Design the cap that closes a small worm gear case and holds the second bearing of its output shaft. Two go into each robot, so 240 a year.

Depths run inward from the case's outer face. The case has a recess 69.4 mm wide and 3 mm deep, then a 56 mm bore. Four M2.5 threads lie on a 31.5 mm radius, at 0°, 60°, 120° and 180°; a cross bore leaves no depth for others. The bearing is 20 x 32 x 7 mm, with its outer face 3 mm in. Outside it an O-ring on the shaft's collar runs in a 27 mm bore. The worm wheel, 54 mm across, starts 12 mm in, and its hub 10 mm in.

The bearing pushes sideways with up to 1.6 kN, and outward with up to 0.6 kN, as the worm also thrusts its wheel along the shaft. The case is hosed down outside and greased inside. Nothing may stand proud of the face.

Everything here is round about one axis, so I turn it from 6061 bar, with bearing seat, seal bore and pilot concentric, and anodise it. Only the four screw holes are drilled and countersunk, which keeps the heads flush with the face.

A 3 mm flange of 69 mm fills the recess. The pilot is 55.96 mm and takes the bearing's sideways push straight into the case, so the small screws only hold the cap on against the outward 0.6 kN. The two at 0° and 180° lie in line with the shaft and may take all of it: 300 N each, or 300 / 3.39 = 88 MPa, which is little for a steel screw. The seat is 31.98 mm and 7 mm deep, and 1.6 kN on it makes 1,600 / (32 x 7) = 7 MPa. Its ring is 4 mm thick and ends 10 mm in, level with the hub's end and 2 mm short of the wheel's face.

Between flange and pilot runs a groove, 2 mm wide and 1.2 mm deep, for an O-ring of 1.5 mm cord. The 27 mm bore forms a 3 mm lip outside the bearing, where the collar's O-ring runs.

CAD program (build123d, mm):

```python
"""Small gear cap. z = 0 is the middle of the case, and the case's outer face is at z = 20."""

import math
from collections import namedtuple
from build123d import *

CLEARANCE = {2.5: 2.9, 3: 3.4, 4: 4.5, 5: 5.5, 6: 6.6, 8: 9}


class Bearing(namedtuple("Bearing", "bore outside width ring")):  # ring: across the inner ring
    seat = property(lambda race: race.outside - 0.02)  # N7
    journal = property(lambda race: race.bore + 0.005)  # k5


BEARINGS = {
    "7001": Bearing(12, 28, 8, 17.1), "7201": Bearing(12, 32, 10, 18.5), "7805": Bearing(25, 37, 7, 28.8), "6901": Bearing(12, 24, 6, 15.8),
    "6902": Bearing(15, 28, 7, 19), "6804": Bearing(20, 32, 7, 23.8),
    "6805": Bearing(25, 37, 7, 28.8), "6806": Bearing(30, 42, 7, 33.8), "12008": Bearing(120, 136, 8, 127),
}
LEAD_IN = 0.5
SLIP = 0.04
SHIM_T = 1
TUBE = 40
SPIGOT_SCREW_Y = 13
CAP_FLANGE = 3
CAP_GROOVE = (1.2, 2)
CAP_LAND = 1.3
SEAL_LIP = 3
GUTTER = 4


class Worm(namedtuple("Worm", "name module d half span end bearing plate holes screw")):  # span: from its middle to each bearing
    lead = property(lambda w: math.pi * w.module)
    tip = property(lambda w: w.d / 2 + w.module)
    root = property(lambda w: w.d / 2 - 1.2 * w.module)
    race = property(lambda w: BEARINGS[w.bearing])
    back = property(lambda w: -w.span - w.race.width - SHIM_T)  # the face of the thrust plate


class Gearbox(namedtuple("Gearbox", "worm teeth width radius half face rows bearing hexagon hub")):  # face: the motor's; rows: of screws and pins
    pitch = property(lambda g: g.worm.module * g.teeth / 2)
    centres = property(lambda g: g.pitch + g.worm.d / 2)
    rim = property(lambda g: g.pitch + 1.5 * g.worm.module)
    cavity = property(lambda g: g.rim + 1)
    race = property(lambda g: BEARINGS[g.bearing])
    outer = property(lambda g: g.half - SEAL_LIP)  # the bearings' outer faces
    inner = property(lambda g: g.outer - g.race.width)
    mouth = property(lambda g: g.race.bore + 7)  # the bore that a collar's O-ring runs in
    track = property(lambda g: g.race.outside / 2 + 5.25)  # the middle of the encoder's magnetic track, and of its read head
    lead_z = property(lambda g: -g.inner - GUTTER / 2)
    seal_z = property(lambda g: g.half - CAP_FLANGE - CAP_GROOVE[1] / 2)
    cap_screws = property(lambda g: [polar(g.cavity + 3.5, a) for a in (0, 60, 120, 180)])
    screws = property(lambda g: list(zip(g.rows, (SPIGOT_SCREW_Y, -SPIGOT_SCREW_Y))))  # from the tube's middle
    pins = property(lambda g: [(x, -y) for x, y in g.screws])


WORM = Worm("Worm", 2, 22.4, 15, 25, 52, "7001", (34, 35), (12.5, 12.5), 3)  # DIN 3976
SMALL_BOX = Gearbox(WORM, 24, 16, 37, TUBE / 2, 74, (50, 61), "6804", 17, 30)  # wrist and tail
UP = (0, 0, 1)
BELOW = (Align.CENTER, Align.CENTER, Align.MAX)


def polar(radius, angle):
    return radius * math.cos(math.radians(angle)), radius * math.sin(math.radians(angle))


def on_face(way, level, spots=((0, 0),)):
    """Places on the face that looks along an axis; each spot gives the two other coordinates, in their order."""
    k = [abs(c) for c in way].index(1)
    return [Location(Plane((*spot[:k], level, *spot[k:]), z_dir=way)) for spot in spots]


def half_section(*corners):
    """The face that revolves about Z, through (radius, z); a third number chamfers that corner."""
    points = []
    for k, corner in enumerate(corners):
        here = Vector(corner[0], 0, corner[1])
        beside = [Vector(c[0], 0, c[1]) for c in (corners[k - 1], corners[(k + 1) % len(corners)])]
        points += [here + (p - here).normalized() * corner[2] for p in beside] if corner[2:] else [here]
    return Face(Wire.make_polygon(points))


def drill(places, d, depth):
    with Locations(*places):
        Cylinder(d / 2, depth, align=BELOW, mode=Mode.SUBTRACT)


def countersink(places, d, depth):
    drill(places, CLEARANCE[d], depth)
    with Locations(*places):
        Cone(d / 2, 1.12 * d, 0.62 * d, align=BELOW, mode=Mode.SUBTRACT)


g = SMALL_BOX

flange, seat_r, pilot = g.half - CAP_FLANGE, g.race.seat / 2, g.cavity - SLIP / 2
root, low = g.cavity - CAP_GROOVE[0], flange - CAP_GROOVE[1]
with BuildPart() as cap:
    revolve(half_section((seat_r, g.inner, LEAD_IN), (seat_r + 4, g.inner, LEAD_IN), (seat_r + 4, low - CAP_LAND), (pilot, low - CAP_LAND, 0.3), (pilot, low), (root, low), (root, flange),
                         (g.cavity + 6.5, flange), (g.cavity + 6.5, g.half), (g.mouth / 2, g.half, LEAD_IN), (g.mouth / 2, g.outer), (seat_r, g.outer)))
    countersink(on_face(UP, g.half, g.cap_screws), 2.5, CAP_FLANGE)

result = cap.part
```
